A carbon tube, glued into a drone's wing panel, plugs the panel into the centre wing. This rib holds the outer end of the tube's socket inside the panel.

- Datum: the socket's axis; y forward, z up.
- Socket: 22 mm outside diameter, square to the rib.
- Joiner box: nylon, glued round the socket and to the spar web, its carbon strips and both skins. Its end block, 14 mm thick, is glued to the rib's inboard face, from y = -15 to the spar web.
- Skins: leading edge at y = 117, trailing edge at y = -184. At the socket their inner faces are 21 mm above and 14 mm below the axis.
- Inside the leading edge a joining strip covers the first 12 mm of each skin.
- An upright spar web, 3 mm thick, crosses at y = 16, swept 16.5°. It is lowered in from above and halved with the rib. Carbon strips of 8 × 1 mm run along its top and bottom.
- A servo lead passes at y = 57, z = 4, in a way 7 mm wide.
- Foam poured behind the spar must join from bay to bay.
- The socket presses down with about 530 N at 5.5 g.
- Damp air. Needed: 400 a year.

Everything this rib meets is either glued or slotted, and its shape is flat, so I cut it by laser from 4 mm birch plywood and varnish it, except where it takes glue.

The socket sits in a 22.1 mm hole. Less than 3 mm of wood is left below it, too little to trust with 530 N in bearing alone. A bond round the tube in this rib alone would see 530 / (π × 22 × 4) = 1.9 MPa, and would still leave the whole load to the rib. So the joiner box takes most of it: its end block holds the tube over another 14 mm and is glued to the spar web. Over 18 mm the bond has π × 22 × 18 = 1244 mm², or 0.43 MPa.

The spar web drops into a slot that is open at the top. The slot is 4.5 mm wide for a 3 mm web, because the web crosses a 4 mm rib at 16.5°. Notches at top and bottom clear the carbon strips for the same angle.

A window of 56 × 14 mm behind the socket lets the foam through and saves weight. The lead has a 10 mm hole, so foam also closes round its way. At the front the rib stops behind the joining strip.

The part in FreeCAD (millimetres):

```python
"""Socket rib, drawn flat: the sketch's x runs forward and its y up.

The origin lies 46 mm ahead of the socket's axis and 3 mm below it.
"""

import math
import FreeCAD as App
import Part
from FreeCAD import Vector

ROOT, TIP, DIHEDRAL = 550, 1650, 2.2
SEAM = 0.2  # each side of the wing joint
BODY = [(0, 226, -345, 48, 72), (100, 220, -341, 46, 69), (200, 207, -328, 42, 61), (300, 186, -305, 36, 48),
        (400, 158, -271, 29, 33), (470, 139, -239, 26, 24), (520, 125, -213, 24, 20.5), (ROOT, 116, -206, 23, 19.5)]
PANEL_NOSE = [BODY[-1][:2], (800, 42), (1050, -32), (1250, -92), (1400, -146), (1500, -191), (1580, -234), (TIP, -276)]
TIP_TAIL, TIP_TOP, TIP_BELLY = -377, 6.5, 5.5
FOIL = {1: (-0.45, 0.333), -1: (0.5, 0.455)}  # fullness aft and peak of the upper and lower curve, which give the reflex
SKIN, EDGE = 0.8, 0.6
GLUE = 0.15
RIM = GLUE / 2  # half the bond line between two skins
INSIDE = SKIN + GLUE
PLAY = 0.2  # in a slot for plywood
LAP = 12
PLY_THIN, PLY_MID, PLY_THICK = 3, 4, 6
SPAR_Y = -46
SPAR_Z = 3
SOCKET_D = 22
JOINER_REACH = 150
ROOT_RIB_X = ROOT + SEAM + PLY_THICK / 2
ELEVON_X = (936, 1572)
WEB_FROM, WEB_TO = (ROOT_RIB_X + 3.5, 13), (ELEVON_X[1] - 0.2, -288)  # the panel's spar
CAP_W = 8
CAP_T = 1


def faired(rows, column, x, ends=(None, None)):
    """A smooth curve through one column of a table; ends gives its slope at the first and last row."""
    xs, vs = [r[0] for r in rows], [r[column] for r in rows]

    def slope(i):
        if i in (0, len(xs) - 1):
            j, given = (1, ends[0]) if i == 0 else (i - 1, ends[1])
            return (vs[j] - vs[i]) / (xs[j] - xs[i]) if given is None else given
        p, q = xs[i] - xs[i - 1], xs[i + 1] - xs[i]
        return ((vs[i] - vs[i - 1]) / p * q + (vs[i + 1] - vs[i]) / q * p) / (p + q)

    k = min(max(sum(v <= x for v in xs) - 1, 0), len(xs) - 2)
    h = xs[k + 1] - xs[k]
    t = (x - xs[k]) / h
    return (1 - t) ** 2 * ((1 + 2 * t) * vs[k] + t * h * slope(k)) + t * t * ((3 - 2 * t) * vs[k + 1] + (t - 1) * h * slope(k + 1))


def steps(a, b, n):
    return [a + (b - a) * k / n for k in range(n + 1)]


def crossing(f, a, b):
    """Where f changes its sign between a and b."""
    first = f(a) > 0
    for _ in range(28):
        middle = (a + b) / 2
        a, b = (middle, b) if (f(middle) > 0) == first else (a, middle)
    return middle


def along(start, end, x):
    """y on the straight line between two points."""
    return start[1] + (end[1] - start[1]) * (x - start[0]) / (end[0] - start[0])


def station(x):
    """Leading edge, trailing edge, height, depth and rise of the section at x."""
    x = abs(x)
    if x <= ROOT:
        return *(faired(BODY, column, x, (0, 0.1 if column == 2 else None)) for column in (1, 2, 3, 4)), 0
    tapered = (along((ROOT, a), (TIP, b), x) for a, b in zip(BODY[-1][2:], (TIP_TAIL, TIP_TOP, TIP_BELLY)))
    return faired(PANEL_NOSE, 1, x), *tapered, (x - ROOT) * math.tan(math.radians(DIHEDRAL))


def foil(x, w, side):
    """y and z of the upper (side 1) or lower (-1) outer face; w squared is the share of the chord."""
    nose, tail, top, belly, rise = station(x)
    u, (fullness, peak) = w * w, FOIL[side]
    crest = (top if side > 0 else belly) - RIM - EDGE * peak
    return nose + (tail - nose) * u, rise + side * (RIM + crest * w * (1 - u) * (1 + fullness * u) / peak + EDGE * u)


def skin_point(x, w, side, depth=0, width=0):
    """y and z at a depth under the outer face, for a rib of that width."""
    y, z = foil(x, w, side)
    if not depth:
        return y, z
    span = Vector(0.2, *(b - a for a, b in zip(foil(x - 0.1, w, side), foil(x + 0.1, w, side))))
    chord = Vector(0, *(b - a for a, b in zip(foil(x, w - 1e-4, side), foil(x, w + 1e-4, side))))
    normal = span.cross(chord)
    normal.normalize()
    nx, ny, nz = normal.x * side, normal.y * side, normal.z * side
    inward = (depth + abs(nx) * width / 2) / (ny * ny + nz * nz)
    return y + ny * inward, z + nz * inward


def share(x, y):
    nose, tail = station(x)[:2]
    return math.sqrt(max(nose - y, 0) / (nose - tail))


def skin_z(x, y, side, depth=0):
    """Height of the face that lies at a depth under the skin."""
    aim = y
    for _ in range(8 if depth else 1):
        at, z = skin_point(x, share(x, aim), side, depth)
        aim += y - at
    return z


def spline(points):
    curve = Part.BSplineCurve()
    curve.interpolate(Points=points, Parameters=[float(k) for k in range(len(points))])
    return curve.toShape()


def inner_curves(x, tail, thickness=0, depth=INSIDE, front=None):
    """The lower and the upper face at a depth under the skins, from the nose or from y = front back to y = tail."""
    def curve(side):
        def point(w):
            return skin_point(x, w, side, depth, thickness)
        first = crossing(lambda w: side * (point(w)[1] - station(x)[4]) - 1, 0, 0.5)
        if front is not None:
            first = crossing(lambda w: point(w)[0] - front, first, 1)
        return [Vector(*point(w), 0) for w in steps(first, crossing(lambda w: point(w)[0] - tail, first, 1), 14)]
    return curve(-1), curve(1)


def rib_wire(x, thickness, tail, **more):
    """The room inside the skins at x, with y across and z up."""
    lower, upper = inner_curves(x, tail, thickness, **more)
    return Part.Wire([spline(lower[::-1]), Part.makeLine(lower[0], upper[0]),
                      spline(upper), Part.makeLine(upper[-1], lower[-1])])


def lap_y(x):
    """Where the joining strip in the leading edge ends."""
    return foil(x, crossing(lambda w: math.dist(foil(x, w, 1), foil(x, 0, 1)) - LAP, 0, 0.6), 1)[0]


def rib_behind_strip(x, thickness, tail):
    return rib_wire(x, thickness, tail, front=lap_y(x + thickness / 2) - PLAY)


def rib_tail(x, high=4):
    """Where a rib ends: there it is that high."""
    nose, tail = station(x)[:2]
    return crossing(lambda y: skin_z(x, y, 1, INSIDE) - skin_z(x, y, -1, INSIDE) - high, (nose + tail) / 2, tail + 2)


SPAR_WEB = (WEB_FROM, WEB_TO)


def block(x, y, width, height):
    """A block centred on x, y that reaches through the rib."""
    return Part.makeBox(width, height, 2 * PLY_MID, Vector(x - width / 2, y - height / 2, -PLY_MID))


def cut_holes(shape, *holes):
    """Cuts round holes (x, y, d) and rounded windows (x, y, width, height) in the shape."""
    for x, y, *size in holes:
        if len(size) == 1:
            tool = Part.makeCylinder(size[0] / 2, 2 * PLY_MID, Vector(x, y, -PLY_MID))
        else:
            tool = block(x, y, *size)
            tool = tool.makeFillet(min(size) / 3, [e for e in tool.Edges if e.BoundBox.ZLength > PLY_MID])
        shape = shape.cut(tool)
    return shape


def cut_slots(shape, *slots):
    """Cuts square slots (x, y, width, height), with their play, in the shape."""
    for x, y, width, height in slots:
        shape = shape.cut(block(x, y, width + PLAY, height + PLAY))
    return shape


WEB_LEAN = abs(WEB_TO[1] - WEB_FROM[1]) / (WEB_TO[0] - WEB_FROM[0])
WEB_STRETCH = math.hypot(1, WEB_LEAN)
UNDER_CAP = INSIDE + CAP_T + GLUE


def lead_way(x):
    """Where the servo lead passes a rib."""
    return station(x)[0] - 0.2 * (station(x)[0] - station(x)[1]), station(x)[4] + 1.5


def pour_hole(x):
    """Where the foam behind the spar passes a rib."""
    return -110, station(x)[4], 56, 14


def lead_hole(x):
    return *lead_way(x), 10


x, thickness = ROOT + JOINER_REACH + 2, PLY_MID  # station and thickness
at, rise, skew = along(*SPAR_WEB, x), station(x)[4], thickness * WEB_LEAN

profile = Part.Face(rib_behind_strip(x, thickness, rib_tail(x)))
rib = profile.extrude(Vector(0, 0, thickness / 2))
rib = rib.fuse(profile.extrude(Vector(0, 0, -thickness / 2))).removeSplitter()

floors = [side * min(side * skin_z(x, at + k, side, UNDER_CAP) for k in (-5, 5)) + side * 5 for side in (1, -1)]
rib = cut_slots(rib, (at, rise + 20, PLY_THIN * WEB_STRETCH + skew, 40), *((at, z, CAP_W + skew + 0.4, 10) for z in floors))
rib = cut_holes(rib, lead_hole(x), pour_hole(x), (SPAR_Y, SPAR_Z, SOCKET_D + 0.1))

result = rib
Part.show(result)
```
